Closing the neck of a single-use culture flask against liquid, while gas passes through a filter disc 10.5 mm across and 0.2 mm thick with a polyethylene backing, is this part's job. Measured down from the end of the rigid polystyrene neck, which is 20 mm outside, a right-hand two-start round thread, 21.5 × 2.5 mm and 0.75 deep, runs from 1.5 to 10.5 mm; the bore is 17.8 mm at the mouth and has a 7° conical seat from 6.3 mm (17.7 across) to 9 mm (17.0 across). The flask's body begins 16 mm down, and in a stack the next cap's axis is 25.8 mm away. Gloved hands close it with 0.5 N·m, at times 1.5; it is gamma sterilised, used at 37 °C, and made 2,000,000 times a year.

The seal needs a plastic that yields, bears gamma and welds to the filter's polyethylene backing: HDPE, injection moulded on an unscrewing core.

The plug is a wall 0.8 mm thick, folded down from the roof, with a free lip 3 mm long. The lip enters the mouth freely and wedges into the seat with 0.25 mm of interference on the diameter. This begins 1 mm before the roof lands on the neck's end and stops the cap.

Inside the plug, a hollow conical boss carries the disc on a flat seat 10.9 mm across. Four windows open 22 mm² between crossed spokes, which shield the disc, and leave 1.35 mm of land for its weld. The boss's face is sunk 0.5 mm below the rim.

The cap is 24.6 mm across, so stacked caps clear each other, and 14.5 mm high. Its 72 drafted ribs give gloves a grip and hold the cap in the cavity while the core unscrews.

CAD program (CadQuery, mm):

```python
"""Cap. Z runs up from its open end; the neck's end meets the roof at Z = 13.3 (CAP_DEPTH).

Places along the neck (THREAD_FROM, SEAT_TO, CAP_AT) count outward from its root, 19.2 mm below the neck's end.
"""

import cadquery as cq
from math import radians, tan

DRAFT = 1
RIB_DRAFT = 0.5
NECK_LENGTH = 19.2
BORE_D = 17.8
LEAD_IN = 0.6
LEAD_ANGLE = 30
SEAT_DEPTH = 6.3
SEAT_ANGLE = 7
THREAD_D = 21.5
THREAD_LENGTH, LIP_LENGTH = 9, 1.5
CAP_D, CAP_H, BAND_H, CAP_EDGE_R, BLEND_R = 24.6, 14.5, 2, 1, 0.3
SKIRT_D, GRIP_RIBS, GRIP_RIB_R, GRIP_RIB_OUT = 23.8, 72, 0.45, 0.35
ROOF, CAP_WALL, SKIRT_BORE = 1.2, 0.8, 22
MOAT_D, BOSS_D, BOSS_SUNK, CONE_ANGLE = 16, 12.2, 0.5, 12
MOAT_DEPTH = 6
SQUEEZE = 0.25  # the sealing lip's interference on the diameter
SEAL_LIP_H, SEAL_LIP_R = 3, 0.2
VENT_D, HUB_D, SPOKE_W, SPOKE_TURN = 7.8, 4.4, 1.5, 45
DIMPLE_D, DIMPLE_DEPTH = 0.8, 0.1
THREAD_TO = NECK_LENGTH - LIP_LENGTH
THREAD_FROM = THREAD_TO - THREAD_LENGTH
CAP_DEPTH = CAP_H - ROOF
CAP_AT = NECK_LENGTH - CAP_DEPTH
SEAT_TO = NECK_LENGTH - SEAT_DEPTH
BOSS_Z = CAP_H - BOSS_SUNK
MEMBRANE_SEAT = BOSS_Z - CAP_WALL


def lean(height, angle=DRAFT):
    return height * tan(radians(angle))


def seat_radius(along):
    return BORE_D / 2 - lean(SEAT_DEPTH - LEAD_IN, RIB_DRAFT) - lean(SEAT_TO - along, SEAT_ANGLE)


def cap_hollow():
    """The inside of the cap: skirt, thread, the roof that stops the neck, the drafted plug with its free sealing lip, and the membrane's seat."""
    thread, fold = THREAD_FROM - CAP_AT, CAP_H - MOAT_DEPTH - CAP_WALL
    tip = fold - SEAL_LIP_H
    plug = seat_radius(CAP_AT + tip + SEAL_LIP_R) + SQUEEZE / 2
    seat = BOSS_D / 2 - CAP_WALL + lean(CAP_WALL, CONE_ANGLE)
    section = (
        cq.Sketch()
        .polygon([
            (0, 0), (SKIRT_BORE / 2 + lean(LEAD_IN, LEAD_ANGLE), 0), (SKIRT_BORE / 2, LEAD_IN), (THREAD_D / 2, thread),
            (THREAD_D / 2, CAP_DEPTH), (plug + lean(CAP_DEPTH - tip, RIB_DRAFT), CAP_DEPTH),
            (plug, tip), (plug - CAP_WALL, tip), (plug - CAP_WALL - lean(SEAL_LIP_H, RIB_DRAFT), fold),
            (seat + lean(MEMBRANE_SEAT - fold, CONE_ANGLE), fold), (seat, MEMBRANE_SEAT), (0, MEMBRANE_SEAT), (0, 0),
        ])
        .vertices(">>Y[4] or >Y")  # the fold and the roof
        .fillet(BLEND_R)
        .reset()
        .vertices(">>Y[3]")  # the lip's tip
        .fillet(SEAL_LIP_R)
        .reset()
    )
    return cq.Workplane("XZ").placeSketch(section).revolve(360, (0, 0, 0), (0, 1, 0))


floor = CAP_H - MOAT_DEPTH

# Band, skirt, and the ring groove round the sunk, conical vent boss
section = (
    cq.Sketch()
    .polygon([
        (0, 0), (CAP_D / 2, 0), (CAP_D / 2 - lean(BAND_H), BAND_H), (SKIRT_D / 2, BAND_H),
        (SKIRT_D / 2 - lean(CAP_H - BAND_H), CAP_H), (MOAT_D / 2, CAP_H), (MOAT_D / 2 - lean(MOAT_DEPTH), floor),
        (BOSS_D / 2 + lean(BOSS_Z - floor, CONE_ANGLE), floor), (BOSS_D / 2, BOSS_Z), (0, BOSS_Z), (0, 0),
    ])
    .vertices(cq.selectors.NearestToPointSelector((SKIRT_D / 2, CAP_H, 0)))
    .fillet(CAP_EDGE_R)
    .reset()
    .vertices(cq.selectors.BoxSelector((VENT_D / 2, 0, -1), (BORE_D / 2, CAP_H + 1, 1)))
    .fillet(BLEND_R)
    .reset()
)
cap = cq.Workplane("XZ").placeSketch(section).revolve(360, (0, 0, 0), (0, 1, 0))

# Grip ribs with round ends
tip = GRIP_RIB_R - lean(CAP_H - CAP_EDGE_R, RIB_DRAFT)
rib = (
    cq.Workplane(obj=cq.Solid.makeCone(GRIP_RIB_R, tip, CAP_H - CAP_EDGE_R))
    .edges(">Z")
    .fillet(BLEND_R)
    .rotate((0, 0, 0), (0, 0, 1), 180)
    .rotate((0, 0, 0), (0, 1, 0), -DRAFT)
)
ribs = (
    cq.Workplane("XY")
    .polarArray(SKIRT_D / 2 + lean(BAND_H) + GRIP_RIB_OUT - GRIP_RIB_R, 0, 360, GRIP_RIBS)
    .eachpoint(lambda loc: rib.val().moved(loc))
)
cap = cap.union(ribs).cut(cap_hollow())

# Four windows between crossed spokes
windows = (
    cq.Sketch()
    .circle(VENT_D / 2)
    .circle(HUB_D / 2, mode="s")
    .rect(BOSS_D, SPOKE_W, angle=SPOKE_TURN, mode="s")
    .rect(BOSS_D, SPOKE_W, angle=SPOKE_TURN + 90, mode="s")
)
cap = cap.cut(cq.Workplane("XY", origin=(0, 0, BOSS_Z)).placeSketch(windows).extrude(-CAP_WALL))

# Dimple round the gate
cap = cap.cut(cq.Workplane("XY", origin=(0, 0, BOSS_Z)).circle(DIMPLE_D / 2).extrude(-DIMPLE_DEPTH))

result = cap
```
